- Makes a fan pull its air through a condenser and not round it.
- Datum: fan axis, on the plane where this part meets the condenser's end plates; distances forward and to the rear.
- End plates: inner faces at x = ±78, 200 mm high, with flanges out to x = ±97 and M4 nuts at x = ±90, z = ±75.
- The fins' rear face is 20 mm forward and a flat front frame 77.8 mm forward.
- Fan, 0.9 kg, mounted on the rear: frame 172 mm across, bore 146, two M4 screws at z = ±81.
- Insulation lies 109 mm above the axis and the cabinet floor 122 mm below.
- Room air up to 40 °C. 3,000 wanted a year.

The end plates already close the two sides of the air path, so this part only has to add a back, a roof and a floor. One laser-cut sheet of 1.2 mm galvanised steel with two folds does it.

The back is 192 mm wide to lap the end plates' flanges, and has a 146 mm hole to match the fan's bore. The 20 mm space in front of it lets air from the whole fin face turn in towards the fan.

Roof and floor run 78.5 mm forward from the rear face and stop 0.5 mm short of the front frame. They clear the fins' height by 0.5 mm and are 155 mm wide, so little air slips past.

The fan's two nuts are clinched into the back, because nobody can reach behind it once the condenser is in place. The four fixing holes are plain clearance.

The model, in build123d:

```python
"""Shroud.

The origin is on the fan's axis in the back's rear face, 1.2 mm to the rear of the brief's datum; y runs to the rear and z up.
"""

from build123d import *

PANEL_T = 1.0
FRAME_T = 1.2
M4_CLEAR = 4.8
M4_CLINCH = 5.4
FLANGE = 18
ROWS = 8
ROW_PITCH = 25
CONDENSER_Z = 140
CONDENSER_W = 156
CONDENSER_H = ROWS * ROW_PITCH
SHROUD_Y = 80
SHROUD_LIP = 78.5
FAN_BORE = 146
FAN_HOLES = 162
FAN_FLANGE = 4
RIGHT = (1, 0, 0)
FORE = (0, -1, 0)
AFT = (0, 1, 0)
CUT, SIDES = Mode.SUBTRACT, (-1, 1)


def facing(way, x, y, z):
    """A place whose z axis points that way."""
    return Plane((x, y, z), x_dir=AFT if way[0] else RIGHT, z_dir=way).location


SHROUD = Pos(0, SHROUD_Y + FRAME_T, CONDENSER_Z)
FAN = facing(AFT, *SHROUD.position) * Rot(0, 0, 90)
CONDENSER_SCREWS, SHROUD_SCREWS = (
    [facing(way, s * 90, y, CONDENSER_Z + k * 75) for s in SIDES for k in SIDES] for way, y in ((FORE, PANEL_T), (AFT, SHROUD_Y + FRAME_T))
)
FAN_SCREWS = [FAN * Pos(s * FAN_HOLES / 2, 0, FAN_FLANGE) for s in SIDES]


def folded(plane, corners, t, width, radii=None):
    """A strip of sheet, centred on the plane, bent round outside corners that run anticlockwise."""
    with BuildPart() as strip:
        with BuildSketch(plane.offset(-width / 2)):
            with BuildLine():
                Polyline(corners)
                offset(amount=t, side=Side.LEFT)
            make_face()
        extrude(amount=width, dir=plane.z_dir)
        for corner, r in zip(corners[1:-1], radii or [2 * t] * len(corners)):
            for skin in (1, 0):
                fillet(strip.edges().sort_by_distance(plane.from_local_coords(corner))[skin], r - skin * t)
    return strip.part


def pierce(place, seats, d):
    """Holes under the seats, in the piece that stands at place."""
    with Locations([place.inverse() * seat for seat in seats]):
        Cylinder(d / 2, 12, mode=CUT)


z = CONDENSER_H / 2 + FRAME_T + 0.5
with BuildPart() as shroud:
    add(folded(Plane.YZ, [(-SHROUD_LIP, -z), (0, -z), (0, z), (-SHROUD_LIP, z)], FRAME_T, CONDENSER_W - 1))
    with BuildSketch(Plane.XZ):
        Rectangle(CONDENSER_W + 2 * FLANGE, 2 * z - 4 * FRAME_T)
    extrude(amount=FRAME_T)
    pierce(SHROUD, [FAN], FAN_BORE)
    pierce(SHROUD, FAN_SCREWS, M4_CLINCH)
    pierce(SHROUD, SHROUD_SCREWS, M4_CLEAR)

result = shroud.part
```
